Behind the brake of a robot joint sits a part that holds the drive board, takes its heat to the housing and supports the tail of the hollow shaft.

Datum: the rear face of the encoder reader, a 70 mm flange, positive to the rear; angles about the joint's axis, anticlockwise seen from the front.
- Housing: 96 mm bore.
- Three M3 screws come from the rear through this part, reader and brake, on a 62 mm circle at 90°, 210° and 330°.
- Reading heads, 40 mm across, reach to 4.4 mm; a 30 mm encoder ring turns as far as 8 mm.
- Tail bearing, 24 x 5 mm: from 9 to 14 mm.
- Board: at 20 mm, on three 5 mm pillars, M3, on an 82 mm circle at 30°, 150° and 270°. Its heat pad, 50 x 14 mm, lies 20 mm off the axis at 90°.
- Leads pass at 0°, 35.5 mm outward and 28 mm wide; the encoder's lead leaves the reading heads 20 mm out.

Three per robot, 180 a year.

Heat and a bearing seat both point to aluminium. I turn it from 6061, rim and seat in one chucking, so the shaft's tail runs true to the housing.

It is a disc 6 mm thick with a ring standing 9 mm forward, from 54 to 70 mm across. The ring bridges the reading heads and leaves 1 mm behind the encoder ring. The rim, 95.95 mm, fits the housing closely, and heat crosses there.

The bearing is pressed 5 mm deep into its seat, 0.01 mm tight, against a 1 mm lip, which uses up the disc's 6 mm. Between that seat and the screw at 90° the rear face stays flat for the heat pad. The three screw heads are sunk 4 mm, which keeps them below that face and away from the board.

Two slots are milled at 0°: one 28 mm wide for all leads, which just misses the ring, and one 7 mm wide through the ring for the encoder's lead.

CAD program (build123d, mm):

```python
"""Large board carrier.

z looks forward, and z = 0 lies 85.5 mm in front of the encoder reader's rear face: the carrier runs from z = -85.5 back to z = -100.5.
The tables of sizes also serve the joint's other parts, which aren't drawn here.
"""

import math
from types import SimpleNamespace
from build123d import *

PILLAR = 5
CARRIER_T = 6
FIT = 0.05
EASE = 0.4
LARGE = SimpleNamespace(
    name="large", rear="large", flange_d=115, flange_t=9, flange_pcd=102, thread=4, body=90, depth=27.5, out_z=21, in_z=-33.5, bore=29, shaft=35, out_d=76, out_pcd=57, out_turn=0, in_d=42, in_pcd=35.5, in_thread=3,
    ring_d=116, ring_l=16, taper=6, waist=104, rear_d=116, length=113, rear_bore=96, neck=83, ledge=-58, plate_pcd=90, cap_pcd=106, cap_end=-131, cap_edge=8,
    port_z=-58, port_d=100, port_face=68, port_bore=88, port_depth=14, port_core=76, port_thread=5, port_pin=(3, 8), slot=(-58, -90, 18, 43.5),
    stator=85, stack=13, stack_z=-50, windings=5.5, air_gap=63, rotor_bore=51, coils=18, magnets=20, seat_z=-54.5, bearing=(25, 37, 7), inner_ring=28.8, wave=(36.6, 32, 0.4), collar=28.5, spindle_bore=20,
    plate_flange=5, plate_t=11.5, brake_d=70, brake_t=14, brake_pcd=62, hollow=(18, 16, 15, 13), tail_bearing=24, skirt=112, seal=102, pocket=72, web=7, lift=3, out_pin=(4, 10), tube=90,
    board_d=92, board_bore=18, board_pcd=82, notch=(35.5, 28), flange_screw=16, out_screw=12, rotor_screw=25, brake_screw=35, port_screw=12)
SMALL = SimpleNamespace(
    name="small", rear="small", flange_d=84, flange_t=7, flange_pcd=74, thread=3, body=64, depth=28.5, out_z=20, in_z=-35.5, bore=19, shaft=24, out_d=54, out_pcd=40, out_turn=0, in_d=32, in_pcd=25.5, in_thread=3,
    ring_d=86, ring_l=13, taper=4, waist=78, rear_d=86, length=107, rear_bore=70, neck=58, ledge=-56, plate_pcd=64, cap_pcd=79, cap_end=-128, cap_edge=6,
    port_z=-45, port_d=70, port_face=53, port_bore=60, port_depth=12, port_core=50, port_thread=4, port_pin=(2, 6), slot=(-50, -69, 13, 30.5),
    stator=60, stack=10, stack_z=-49, windings=4.5, air_gap=44, rotor_bore=33, coils=18, magnets=20, seat_z=-51.5, bearing=(17, 26, 5), inner_ring=19.9, wave=(25.6, 21.4, 0.3), collar=19, spindle_bore=13,
    plate_flange=4, plate_t=9.5, brake_d=56, brake_t=12, brake_pcd=48, hollow=(12, 11, 10, 8), tail_bearing=19, skirt=82, seal=74, pocket=47, web=6, lift=3, out_pin=(3, 8), tube=70,
    board_d=66, board_bore=12, board_pcd=56, notch=(27.5, 18), flange_screw=12, out_screw=10, rotor_screw=20, brake_screw=30, port_screw=10)
SHOULDER = SimpleNamespace(**vars(LARGE) | dict(
    name="shoulder", flange_d=147, flange_t=11, flange_pcd=132, thread=5, body=115, depth=32.5, out_z=25, in_z=-39.5, bore=36, shaft=44, out_d=97, out_pcd=72, out_turn=15, in_d=54, in_pcd=45, in_thread=4,
    ring_d=148, ring_l=14, taper=38, waist=108, length=125, ledge=-70, cap_end=-143, port_z=-60, port_face=84, slot=(-70, -97, 18, 43.5),
    stator=100, stack=15, stack_z=-56.5, windings=6, air_gap=75, rotor_bore=62, coils=24, magnets=28, seat_z=-60.5, skirt=144, seal=130, pocket=56, web=9, lift=5, flange_screw=20, out_screw=16))
for j in (LARGE, SMALL, SHOULDER):
    j.shoulder = j.out_z + j.lift  # the next housing seats here on the output hub
    j.seal_z = j.out_z - 7.5
    j.bearing_z = j.ledge - 1 - j.bearing[2]
    j.brake_z = j.ledge - j.plate_t
    j.reader_z = j.brake_z - j.brake_t
    j.tail_z = j.reader_z - 16  # the end of the hollow shaft and of its bearing
    j.carrier_z = j.tail_z - 1
    j.board_z = j.carrier_z - PILLAR
    j.journal, j.brake_seat, j.brake_flats, j.ring_seat = j.bearing[0] + 0.012, j.bearing[0] - 0.2, j.bearing[0] - 1.2, j.bearing[0] - 1.5
    j.port = Plane((j.port_face, 0, j.port_z), x_dir=(0, 0, 1), z_dir=(-1, 0, 0)).location  # on the port's face, looking in
PITCH = {3: 0.5, 4: 0.7, 5: 0.8, 6: 1.0, 8: 1.25, 10: 1.5, 12: 1.75}
CLEAR = {3: 3.4, 4: 4.5, 5: 5.5, 6: 6.6, 8: 9, 10: 11}
CUT = Mode.SUBTRACT
DOWN = (Align.CENTER, Align.CENTER, Align.MAX)
FLIP = Rot(180, 0, 0)


def ring_of(pcd, count, z=0, start=0):
    return [Rot(0, 0, start + 360 * k / count) * Pos(pcd / 2, 0, z) for k in range(count)]


def outline(points, plane=Plane.XY):
    """A face through points (u, v) or (u, v, corner radius)."""
    with BuildSketch() as sketch:
        with BuildLine():
            Polyline(*[p[:2] for p in points], close=True)
        make_face()
        for u, v, *r in points:
            if r and r[0]:
                fillet(sketch.vertices().sort_by_distance((u, v, 0))[0], r[0])
    return plane * sketch.sketch.face()


def rounded(u0, u1, v0, v1, r, plane=Plane.XY):
    return outline([(u0, v0, r), (u1, v0, r), (u1, v1, r), (u0, v1, r)], plane)


def eased(profile, size=EASE):
    """A turned profile (diameter, z), with its square outer corners broken."""
    points = [Vector(d / 2, z) for d, z in profile]
    turn = math.copysign(1, sum(a.X * b.Y - b.X * a.Y for a, b in zip(points, points[1:] + points[:1])))
    out = []
    for a, b, c in zip(points[-1:] + points, points, points[1:] + points[:1]):
        u, v = (b - a).normalized(), (c - b).normalized()
        square = u.cross(v).Z * turn > 0.99 and b.X > 0 and min((b - a).length, (c - b).length) > 2.2 * size
        out += [b - u * size, b + v * size] if square else [b]
    return [(round(2 * p.X, 3), round(p.Y, 3)) for p in out]


def spin(profile, mode=Mode.ADD):
    revolve(outline([(d / 2, z) for d, z in profile], Plane.XZ), Axis.Z, mode=mode)


def drill(places, d, depth):
    """Holes that go down each place's z axis."""
    with Locations(*places):
        with Locations((0, 0, 1)):
            Cylinder(d / 2, depth + 1, align=DOWN, mode=CUT)


def tap(places, d, depth):
    """Threads, with their core drilled three pitches deeper; here they go right through the disc."""
    drill(places, d, depth)
    drill(places, round(d - PITCH[d], 1), depth + 3 * PITCH[d])


def brake_screws(j, z):
    return [p * FLIP for p in ring_of(j.brake_pcd, 3, z, 90)]


def board_screws(j, z):
    return [p * FLIP for p in ring_of(j.board_pcd, 3, z, 60 if j is SMALL else 30)]


def carrier_collar(j):
    return j.brake_d if j.board_pcd > j.brake_d + 7 else j.board_pcd + 7


def carrier_profile(j):
    """Its rim is piloted in the housing, which also takes the board's heat; in its middle the hollow shaft's bearing sits against a lip."""
    rim, collar, room, seat, top, web = j.rear_bore - FIT, carrier_collar(j), j.brake_pcd - 8, j.tail_bearing - 0.01, j.reader_z - 2, j.carrier_z + CARRIER_T
    return eased([(room, top), (collar, top), (collar, web), (rim, web), (rim, j.carrier_z), (seat - 2.5, j.carrier_z), (seat - 2.5, j.tail_z), (seat, j.tail_z), (seat, web), (room, web)])


def carrier_notches(j):
    """The ways of all leads, and of the encoders' lead."""
    plane, (start, wide), end = Plane.XY.offset(j.carrier_z), j.notch, j.rear_bore / 2 + 6
    return rounded(start, end, -wide / 2, wide / 2, 3.5, plane), rounded(j.brake_pcd / 2 - 8, end, -3.5, 3.5, 3.2, plane)


j = LARGE

high = j.reader_z - 2 - j.carrier_z
with BuildPart() as carrier:
    spin(carrier_profile(j))
    drill(brake_screws(j, j.carrier_z), CLEAR[3], high)
    drill(brake_screws(j, j.carrier_z), 6, 4)
    tap(board_screws(j, j.carrier_z), 3, CARRIER_T)
    for notch in carrier_notches(j):
        extrude(notch, high, dir=(0, 0, 1), mode=CUT)

result = carrier.part
```
